- Encloses the last reducer of a robot wrist and carries the seal on the turning tool flange. 300 a year.
- Datum: wrist centre, distances along the tool axis.
- Wrist body: flat front face at 56, 84 mm wide, four M4 threads on an 86 mm circle at 45°.
- Reducer on that face: 73 mm flange up to 66, screw heads within it up to 70.
- Tool flange: 60 mm diameter from 85 to 106, larger beyond that.
- Lip seal 60 x 72 x 8, to be pressed in from the front.
- Zero setting: a gauge with two 4 mm pins, 19 mm apart, enters a hole in the tool flange at 109 and one here.
- Tool loads pass through the reducer, not this part. Weld spatter outside, grease inside.

It carries no tool load, so the task is to hold the seal true to the axis. I turn it from 6061-T6, with all bores on one centre line, then mill the flats.

The rear bore, 73.1 mm, fits over the reducer's flange and centres the cap. It runs to 72, 2 mm past the screw heads. A 64 mm bore then clears the tool flange by 2 mm, and the last 8 mm open to 72 for the seal. The cap ends at 105, 1 mm short of the flange's step.

The foot is 9 mm thick and 84 mm across its flats, flush with the wrist body. The body in front is 81 mm, tapering to 79. The screws on their 86 mm circle sit close to that wall, so 8 mm counterbores run down it as flutes and give a driver a straight way in. A reamed 4 mm hole at 90 takes the gauge.

The lip seal holds the grease only in front. Behind, a dry foot would meet the wrist body metal to metal, and grease would creep out between them. So I set the foot on a thin, unbroken coat of anaerobic sealing compound, laid round the bore and inside the ring of screws. It needs bare metal: the foot's rear face is masked when the cap is painted, and I ask the wrist body's designer to keep paint off the front face at 56. Whenever the cap comes off, both faces are cleaned and coated afresh.

The model, in CadQuery:

```python
"""Wrist cap."""

import math
import cadquery as cq

CLEARANCE = {3: 3.4, 4: 4.5, 5: 5.5, 6: 6.6, 8: 9, 10: 11, 14: 15.5, 16: 18}
DRILL_POINT = 140
ZERO_GAUGE = 4
EDGE = 0.5  # chamfer of every outer corner

REDUCER_FLANGE = 73
J6_SEAL = (60, 72, 8)
TILT_HALF = 42
TILT_FACE = 56
CAP_FLANGE, CAP_X = 9, 105
CAP_OUTLINE = (2 * TILT_HALF, 16)  # across the flats, corner radius

flange_top = TILT_FACE + CAP_FLANGE
recess = (REDUCER_FLANGE + 0.1) / 2
seal_radius, seal_floor = J6_SEAL[1] / 2, CAP_X - J6_SEAL[2]

# its rear face stays unpainted, and is set on sealing compound
outside = [
    (51 - EDGE, TILT_FACE),
    (51, TILT_FACE + EDGE),
    (51, flange_top - EDGE),
    (51 - EDGE, flange_top),
    (40.5, flange_top),
    (40.5, 74),
    (39.5, CAP_X - EDGE),
    (39.5 - EDGE, CAP_X),
]
inside = [
    (seal_radius + EDGE, CAP_X),
    (seal_radius, CAP_X - EDGE),
    (seal_radius, seal_floor),
    (32 + EDGE, seal_floor),
    (32, seal_floor - EDGE),
    (32, 72 + EDGE),
    (32 + EDGE, 72),
    (recess, 72),
    (recess, TILT_FACE + EDGE),
    (recess + EDGE, TILT_FACE),
]

cap_plan = (
    cq.Workplane("XY", origin=(0, 0, TILT_FACE))
    .rect(CAP_OUTLINE[0], CAP_OUTLINE[0])
    .extrude(CAP_X - TILT_FACE)
    .edges("|Z")
    .fillet(CAP_OUTLINE[1])
)

cap = (
    cq.Workplane("XZ")
    .polyline(outside + inside)
    .close()
    .revolve(360, (0, 0, 0), (0, 1, 0))
    .intersect(cap_plan)
)

# Clearance holes through the flange
cap = (
    cap.copyWorkplane(cq.Workplane("XY", origin=(0, 0, CAP_X)))
    .polarArray(86 / 2, 45, 360, 4)
    .cboreHole(CLEARANCE[4], 8, CAP_X - TILT_FACE - CAP_FLANGE + 1)
)

# H7 hole for the zero pin, with the drill's point
point = ZERO_GAUGE / 2 / math.tan(math.radians(DRILL_POINT / 2))
cap_zero = (
    cq.Workplane("XY", origin=(0, 0, 90))
    .polyline([(0, 40.5), (ZERO_GAUGE / 2, 40.5), (ZERO_GAUGE / 2, 35), (0, 35 - point)])
    .close()
    .revolve(360, (0, 0, 0), (0, 1, 0))
)

result = cap.cut(cap_zero)
```
